This is the middle leg of a three-limb transformer core, and its flux must divide to left and right at each end. It joins two yokes, 170 mm high with axes 1210 mm apart, whose sheets run through in one piece and are notched by 90° as far as the yoke's axis. Around it sits a coil with a bore 220 mm wide, rounded at 110 mm radius about centres 70 mm to the front and rear of the limb's axis, and flattened in front at 160 mm from that axis; tie plates 80 mm wide and their liners leave 141 mm for the limb each way. The coil has 15.4 V a turn at 50 Hz, unloaded losses must stay low, and one limb goes into each of 300 transformers a year.

Flux that comes up this limb has to leave it both ways, so each end is a 90° point. Its two 45° faces turn the flux to the left and the right, and neither share has to run far across the grain. The limb is 1210 mm from tip to tip and 1040 mm between the shoulders of its widest sheets.

The points shift sideways by 4 mm at a time, over five steps from 8 mm left to 8 mm right, with two sheets to a step. The gaps of neighbouring steps therefore don't coincide, and flux crosses each one through the sheets beside it. The length stays the same in every sheet.

It is stacked from sheared 0.27 mm grain-oriented steel, 170 mm wide in the middle and stepping down through 160, 130 and 110 to 90 mm at a total depth of 282 mm. The steps keep the corners inside the rounded bore. At 97% steel the 45,660 mm² carry 15.4/(4.44 x 50 x 0.0443) = 1.57 T.

The part in CadQuery (millimetres):

```python
"""Centre limb."""

import cadquery as cq

CHANNEL_H = 140
CHANNEL_B = 55
POST_H = 60
LOWER_Z, UPPER_Z = CHANNEL_B + POST_H + CHANNEL_H / 2, 1395  # axes of the yokes and clamps
YOKE_SPAN = UPPER_Z - LOWER_Z
CORE_STEPS = [(170, 108), (160, 122), (130, 133), (110, 137), (90, 141)]
CORE_W, MAIN_PACKET_Y = CORE_STEPS[0]
CORE_LAPS = (0, 4, 8, -8, -4)
BOOK_T = 12  # the solid shows one step for each book this thick; the real steps are two sheets each
CORE_BOOKS = [(CORE_W, y) for y in range(BOOK_T, MAIN_PACKET_Y + 1, BOOK_T)] + CORE_STEPS[1:]


def centre_limb_sheet(h, lap):
    return [(lap, 0), (h, h - lap), (h, YOKE_SPAN - h - lap), (-lap, YOKE_SPAN), (-h, YOKE_SPAN - h + lap), (-h, h + lap)]


faces = [0] + [depth for _, depth in CORE_BOOKS]
stack = cq.Workplane("XZ")
for k, (width, depth) in enumerate(CORE_BOOKS):
    book = (
        cq.Workplane("XZ")
        .workplane(offset=faces[k])
        .polyline(centre_limb_sheet(width / 2, CORE_LAPS[k % len(CORE_LAPS)]))
        .close()
        .extrude(depth - faces[k])
    )
    stack = stack.union(book)

result = stack.mirror("XZ", union=True)
```
